Carry the weld current of a spot welding gun from its transformer to the gun's fixed arm. It is 10 kA for 0.2 s, 15 times a minute, which makes 2,240 A rms.

Both undersides lie in one plane. Measured along the gun from the transformer's face, which reaches 20 mm below that plane, the water-cooled terminal runs from 0 to 32 mm and is 50.8 mm wide, with two M10 threads at 17 mm, 26 mm apart. The aluminium arm starts at 35 mm and is 38 mm wide, with M10 threads at 74 and 100 mm on the centre line. Both faces are silvered, and their threads are 20 mm deep.

The joints warm and cool with every weld and must not work loose. There is free space below. 400 a year.

A straight bar does the job, because both faces lie in one plane. Copper bus bar of 50.8 × 15.875 mm has a section of 806 mm², so 2,240 A gives 2.8 A/mm². Over the 70 mm between the joints' middles, it turns only about 8 W into heat, which the cooled terminal can take.

The bar is 114 mm long, starts 2 mm clear of the transformer's face and is as wide as the terminal. It covers 30 mm of the terminal and 81 mm of the arm. Four 11 mm holes take M10 screws, two at each end. At about 20 kN a screw, they press the smaller joint together with some 30 MPa. Conical washers spread that force over the soft copper and keep it up as the joint warms and cools.

Sawing and drilling are all the shaping it needs. The bar is then silvered, so that both contacts stay low in resistance.

The part in build123d (millimetres):

```python
"""Current link.

The origin is the gun's weld spot, with x along the gun and z up: the transformer's face is at x = -390, and the two undersides lie at z = -245.
"""

import math
from collections import namedtuple
from functools import cache
from build123d import *

Feature = namedtuple("Feature", "kind side face spots size depth")
PIPE = 9.73  # Rp 1/8 of ISO 7-1, for taper plugs and fittings
PITCH = {3: 0.5, 4: 0.7, 5: 0.8, 6: 1, 8: 1.25, PIPE: 0.907, 10: 1.5, 12: 1.75, 14: 1.5, 16: 2, 20: 2.5}  # ISO 261; M14x1.5 is the port thread of ISO 6149
TAP_DRILL = {3: 2.5, 4: 3.3, 5: 4.2, 6: 5, 8: 6.8, PIPE: 8.8, 10: 8.5, 12: 10.2, 14: 12.5, 16: 14, 20: 17.5}
CLEARANCE = {3: 3.4, 4: 4.5, 5: 5.5, 6: 6.6, 8: 9, 10: 11, 12: 13.5, 16: 17.5, 20: 22}  # ISO 273


def drilled(side, face, spots, d, depth):
    return Feature("drill", side, face, spots, d, depth)


def clear(side, face, spots, thread, depth):
    """Clearance holes, from the face that the screws' heads bear on."""
    return drilled(side, face, spots, CLEARANCE[thread], depth)


def reamer_drill(d):
    """The stock drill that goes before a reamer."""
    return round(d - (0.2 if d <= 13 else 0.5), 1)


def sign(side):
    return 1 if side[0] == "+" else -1


def grid(us, vs):
    return [(u, v) for u in us for v in vs]


def box(u0, u1, v0, v1, r=0):
    return [(u0, v0, r), (u1, v0, r), (u1, v1, r), (u0, v1, r)]


LEAD_IN = 0.5
SEAL_LEAD = 1, 1 / math.tan(math.radians(30))  # where an O-ring or a lip passes: a side, and along the axis
REAMER_LEAD = 1.5  # a reamed hole is drilled so much deeper
TAPER = 0.1
POST = (26, 44.45, -245, 16)
LINK_W, LINK_T, LINK_FACE = 50.8, 15.875, POST[2]
LINK = box(-388, -274, -LINK_W / 2, LINK_W / 2)
LINK_HOLES = clear("-Z", LINK_FACE - LINK_T, grid([-373], (-13, 13)) + grid((-316, -290), [0]), 10, LINK_T)
AXES = {"X": Vector(1, 0, 0), "Y": Vector(0, 1, 0), "Z": Vector(0, 0, 1)}
CUT = Mode.SUBTRACT


def way(side):
    return AXES[side[1]] * sign(side)


def plane(axis, level):
    return {"X": Plane.YZ.offset(level), "Y": Plane.XZ.offset(-level), "Z": Plane.XY.offset(level)}[axis]


def spot_at(side, level, spot):
    return plane(side[-1], level).from_local_coords((*spot, 0))


def rounded(corners, closed=True):
    """Each corner (u, v, radius) as its point, or as start, middle and end of its arc."""
    points, out = [Vector(*c[:2]) for c in corners], []
    for k, (corner, p) in enumerate(zip(corners, points)):
        if len(corner) < 3 or not corner[2] or not closed and k in (0, len(points) - 1):
            out.append([p])
            continue
        a, b = (points[k - 1] - p).normalized(), (points[(k + 1) % len(points)] - p).normalized()
        half, r = math.radians(a.get_angle(b)) / 2, corner[2]
        out.append([p + a * (r / math.tan(half)), p + (a + b).normalized() * (r / math.sin(half) - r), p + b * (r / math.tan(half))])
    return out


def outline(corners):
    """A sketch from its corners (u, v) or (u, v, radius)."""
    turn = sum(a[0] * b[1] - b[0] * a[1] for a, b in zip(corners, corners[1:] + corners[:1]))
    spans = rounded(corners if turn > 0 else corners[::-1])
    edges = []
    for span, following in zip(spans, spans[1:] + spans[:1]):
        if len(span) == 3:
            edges.append(Edge.make_three_point_arc(*span))
        if (span[-1] - following[0]).length > 1e-6:
            edges.append(Edge.make_line(span[-1], following[0]))
    return Face(Wire(edges))


def pad(shape, axis, start, end, mode=Mode.ADD):
    """Extrudes a sketch, or an outline given by its corners, between two levels."""
    sketch = outline(shape) if isinstance(shape, list) else shape
    extrude(plane(axis, min(start, end)) * sketch, abs(end - start), dir=AXES[axis], mode=mode)


def turned(profile, axis="Z", mode=Mode.ADD):
    """Revolves corners (radius, level) about an axis through the origin."""
    across = AXES["Y" if axis == "X" else "X"]
    revolve(Plane((0, 0, 0), x_dir=across, z_dir=across.cross(AXES[axis])) * outline(profile), Axis((0, 0, 0), AXES[axis]), mode=mode)


@cache
def cutter(kind, d, depth):
    """What a round feature takes away, from z = 0 downward."""
    if kind in ("spigot", "collar", "groove"):
        profile = box(d[0] / 2, d[1] / 2, -depth, 0)
    elif kind == "tap":
        core, floor = TAP_DRILL[d] / 2, depth + 2 * PITCH[d]
        profile = [(0, 0), (d / 2, 0), (d / 2, -depth), (core, -depth), (core, -floor), (0, -floor - core * math.tan(math.radians(20)))]
    elif kind == "ream":
        core, floor = reamer_drill(d) / 2, depth + REAMER_LEAD
        profile = [(0, 0), (d / 2, 0), (d / 2, -depth), (core, -depth), (core, -floor), (0, -floor - core * math.tan(math.radians(20)))]
    elif kind == "socket":
        profile = [(0, 0), (d[0] / 2, 0), (d[1] / 2, (d[1] - d[0]) / TAPER), (d[1] / 2, -depth), (0, -depth)]
    elif kind in ("seat", "gland"):
        wide, deep = SEAL_LEAD if kind == "gland" else (LEAD_IN, LEAD_IN)
        profile = [(0, 0), (d / 2 + wide, 0), (d / 2, -deep), (d / 2, -depth), (0, -depth)]
    else:
        profile = box(0, d / 2, -depth, 0)
    with BuildPart() as tool:
        turned(profile)
    return tool.part


def machine(*features):
    holes = []
    for f in features:
        if f.kind in ("face", "pocket"):
            pad(f.size, f.side[1], f.face, f.face - sign(f.side) * f.depth, CUT)
        else:
            holes += [Plane(spot_at(f.side, f.face, spot), z_dir=way(f.side)) * cutter(f.kind, f.size, f.depth) for spot in f.spots]
    if holes:
        add(holes, mode=CUT)


def flat_plate(corners, holes, *more):
    """A plate as thick as its screw holes are deep."""
    with BuildPart() as plate:
        pad(corners, holes.side[1], holes.face, holes.face - sign(holes.side) * holes.depth)
        machine(holes, *more)
    return plate.part


result = flat_plate(LINK, LINK_HOLES)
```
